Pull-out feet keep a wall printer from tipping: each is a 10 × 20 mm bar that slides through two of these guides, 90 mm apart, on the inner face of an upright 5052 chassis plate. The bar's centre runs 11 mm from the plate's face and 21 mm above the floor; the plate's lower edge is 32 mm above the floor at the inner guide and 14 mm at the outer, and nothing may hang lower than 6 mm. With the whole machine on one foot, the bar presses up on the outer guide with 1800 N and down on the inner one with 1200 N, yet by hand it must slide freely. The need is 800 a year.

The guide is a flat plate with a window, laser-cut from 5 mm 5052 so that it welds to the chassis plate without losing more strength than that plate does. One shape serves both places.

The window is 10.6 × 20.6 mm and gives the bar 0.3 mm a side. The plate is 22 mm wide, which puts the window's centre 11 mm from the welded edge.

The floor clearance limits the metal below the bar to 4.7 mm. At the inner guide this sill spans 10.6 mm under 1200 N: taken as built in at both ends, 1200 × 10.6 / 12 = 1060 N mm over 5 × 4.7²/6 = 18.4 mm³ gives 58 MPa, against about 90 for welded 5052.

The guide is 50 mm high, so it overlaps the chassis plate by 24 mm at the inner place, where the plate ends highest, and leaves enough edge for the weld. The upper free corner is cut off at 17 mm, and the lower ones are rounded to 2 mm.

The model, in build123d:

```python
"""Outrigger guide. Its edge toward -x is welded to the chassis plate.

The origin is the centre of the bar, 21 above the floor and 11 from the chassis plate's face; y is up.
"""

from build123d import *

TOE_R = 2
SILL_GAP = 6
OUTRIGGER_T = 10
OUTRIGGER_H = 20
OUTRIGGER_Z = 21
GUIDE_T = 5
GUIDE_W = 22
GUIDE_H = 50
GUIDE_SLOPE = 17
GUIDE_PLAY = 0.6


def between(x0, x1, y0, y1):
    """The corners of a rectangle, for a sketch."""
    return (x0, y0), (x1, y0), (x1, y1), (x0, y1)


low = SILL_GAP - OUTRIGGER_Z
with BuildPart() as guide:
    with BuildSketch() as outline:
        Polygon(*between(-GUIDE_W / 2, GUIDE_W / 2, low, low + GUIDE_H), align=None)
        chamfer(outline.vertices().group_by(Axis.Y)[-1].sort_by(Axis.X)[-1], GUIDE_SLOPE)
        fillet(outline.vertices().group_by(Axis.Y)[0], TOE_R)
        RectangleRounded(OUTRIGGER_T + GUIDE_PLAY, OUTRIGGER_H + GUIDE_PLAY, GUIDE_PLAY / 2, mode=Mode.SUBTRACT)
    extrude(amount=GUIDE_T / 2, both=True)

result = guide.part
```
